The brush roller of a robot vacuum is an ABS tube, 18 mm outside and 14 inside. Design the end piece through which it is driven. Z points outward along the axis from the tube's end.

A gear with a square socket drives it. The socket's mouth is at z 4.5, 5.5 mm across flats; it narrows by 0.6° a side and is 11.8 deep. Torque is 0.04 N·m at 1,200 rpm, and 0.2 when the roller jams.

A felt washer of 8.7 mm bore, 18 outside and 2 thick sits between tube and gear. Long hair winds along the roller and must not creep into the bearing.

To clean the roller, the user drops its other end first and then pulls it out at a tilt. The roller spins in a trough of 21 mm radius. One per robot, 50,000 a year.

The piece is a plug, a hair guard and a square in one ABS moulding, glued into the tube.

- Plug: 8 mm long and 13.94 mm across, 0.03 clear a side for the glue, with a slight taper. It is hollow, with a wall under 2 mm, so it doesn't sink.
- Hair guard: a flange of 26 mm, 4 mm taller than the tube all round. Hair that winds outward piles up against it. Beyond it a 9 mm neck holds the felt slightly stretched.
- Square: 5.3 mm, and straight up to z 6.5, which puts 2 mm of full width in the socket. From there to z 10 it tapers by 8° a side, so the roller can tilt on its way out. At 0.2 N·m a solid square sees 200 / (0.208 × 5.3³) = 6.5 MPa; the 2.4 mm core hole from behind changes that little.

CAD program (build123d, mm):

```python
"""Drive cap."""

from build123d import *

THIN = 2.0
DRAFT = 1.0
TUBE_D = 18
SQUARE = 5


def polygon(points, inset=0, r=0):
    area = sum(a[0] * b[1] - a[1] * b[0] for a, b in zip(points, [*points[1:], points[0]]))
    with BuildSketch() as sketch:
        Polygon(*(points if area > 0 else points[::-1]), align=None)
        if inset:
            offset(amount=-inset, kind=Kind.INTERSECTION)
        if r:
            fillet(sketch.vertices(), r)
    return sketch.sketch


def pads(w, h, *points, r=0):
    with BuildSketch() as sketch:
        with Locations(*points or [(0, 0)]):
            RectangleRounded(w, h, r) if r else Rectangle(w, h)
    return sketch.sketch


def discs(d, *points):
    with BuildSketch() as sketch:
        with Locations(*points or [(0, 0)]):
            Circle(d / 2)
    return sketch.sketch


def prisms(sketch, z0, z1, draft=DRAFT, on=Plane.XY):
    """Extrudes a sketch from z0, where it has its size, to z1; a positive draft narrows it on the way."""
    start, solids = on.offset(z0), []
    way = start.z_dir * (1 if z1 > z0 else -1)
    for face in sketch.faces():
        solid = Solid.extrude(start * face, way * abs(z1 - z0))
        walls = [f for f in solid.faces() if abs(f.normal_at().dot(way)) < 0.5]
        solids.append(solid.draft(walls, Plane(start.origin, z_dir=way), draft) if draft else solid)
    return solids


def pull(sketch, z0, z1, draft=DRAFT, mode=Mode.ADD, on=Plane.XY):
    add(prisms(sketch, z0, z1, draft, on), mode=mode)


def cut(sketch, z0, z1, draft=0, on=Plane.XY):
    pull(sketch, z0, z1, draft, Mode.SUBTRACT, on)


def spin(profile, start=0, end=360, mode=Mode.ADD):
    """Revolves a profile (r, z) about Z."""
    sketch = polygon(profile) if isinstance(profile, list) else profile
    revolve(Rot(0, 0, start) * (Plane.XZ * sketch), Axis.Z, end - start, mode=mode)


def end_cap():
    """A plug for the roller's tube, with a hair guard and the felt washer's neck; Z from the tube's end."""
    plug = TUBE_D / 2 - THIN - 0.03
    spin([(0, 4), (4.5, 4), (4.5, THIN), (13, THIN), (13, 0), (plug, 0), (plug - 0.08, -7.5), (plug - 0.5, -8), (plug - 1.7, -8), (plug - 1.9, 0), (0, 0)])


with BuildPart() as cap:
    end_cap()
    square = pads(SQUARE + 0.3, SQUARE + 0.3, r=0.6)
    pull(square, 4, 6.5, 0)
    pull(square, 6.5, 10, 8)  # tapered, so that the roller tilts out of its socket
    cut(discs(2.4), 0, 6, DRAFT)

result = cap.part
```
